Six glass vessels stand in cells at the ends of a dressing case, and they must not touch bare wood when the case is carried. Please design the lining for the upright walls of one cell.

Each cell is 61 x 60 mm between flat walls with square corners. Measure heights from the pad on its floor: the lower walls end at 137 mm, and the vessels' shoulders come at 141 mm or higher. The vessels are 57 mm across, square or round, with 2 mm corners on the square ones. They are lifted straight out by hand every day and must not bind. The lining carries no load beyond the vessel leaning on it. Rooms may be damp. With six cells a case and 40 cases, we need 240 a year.

The lining has to be soft and thin. There are only 3 mm to spare across the narrower way of the cell, so I use velvet 1 mm thick, glued to the walls. That leaves 59 x 58 mm inside: 1 mm of room a side one way and 0.5 mm the other, enough to lift a vessel out.

It is one strip, 137 mm high, cut flat and folded to the cell's outline. Four separate pieces would put a raw edge in every corner. Here there is a single joint, in the middle of a 61 mm side, where the ends meet with a 0.1 mm gap and the strip can be pressed flat against the wall.

The folds have an inside radius of 1 mm, tighter than the vessels' 2 mm corners, so the corners don't pinch the glass. The top edge ends level with the lower walls.

CAD program (FreeCAD, mm):

```python
"""Cell lining, lying on its jointed side: up is +Y, and the top of the floor pad is at y = -68.5."""

import FreeCAD as App
import Part
from FreeCAD import Vector

LET_IN = 0.1
HALF_W = 220
HALF_D = 115
WALL = 13
FRONT_T = 19
RAIL_T = 12
IN_X = HALF_W - WALL
IN_Y = HALF_D - WALL
RAIL_BACK = FRONT_T + RAIL_T - HALF_D
PLY = 9
PANEL = 6
CLOTH = 1
FOOT = 3  # thickness of the leather under the case
FLOOR = FOOT + PLY
BAY = 140
DIVIDER_T = 3
CELL_TOP = 150
CELL = (IN_X - BAY - PANEL, (IN_Y - RAIL_BACK - 2 * DIVIDER_T) / 3)  # for a bottle or a jar
STAND_Z = FLOOR + CLOTH


def rounded_block(a, high, b, z, r):
    """A box centred in X and Y, with its underside at z and its four edges along Y rounded."""
    box = Part.makeBox(a, high, b, Vector(-a / 2, -high / 2, z))
    edges = [e for e in box.Edges if abs(e.tangentAt(e.FirstParameter).y) > 0.99]
    return box.makeFillet(r, edges)


def sleeve(size, high, t):
    """A strip folded to a rectangle of this outside size; its ends meet in the middle of a side."""
    a, b = size
    outside = rounded_block(a, high, b, 0, 2 * t)
    inside = rounded_block(a - 2 * t, high, b - 2 * t, t, t)
    gap = Part.makeBox(LET_IN, high, 2 * t, Vector(-LET_IN, -high / 2, 0))
    return outside.cut(inside).cut(gap)


result = sleeve(CELL, CELL_TOP - STAND_Z, CLOTH)
Part.show(result)
```
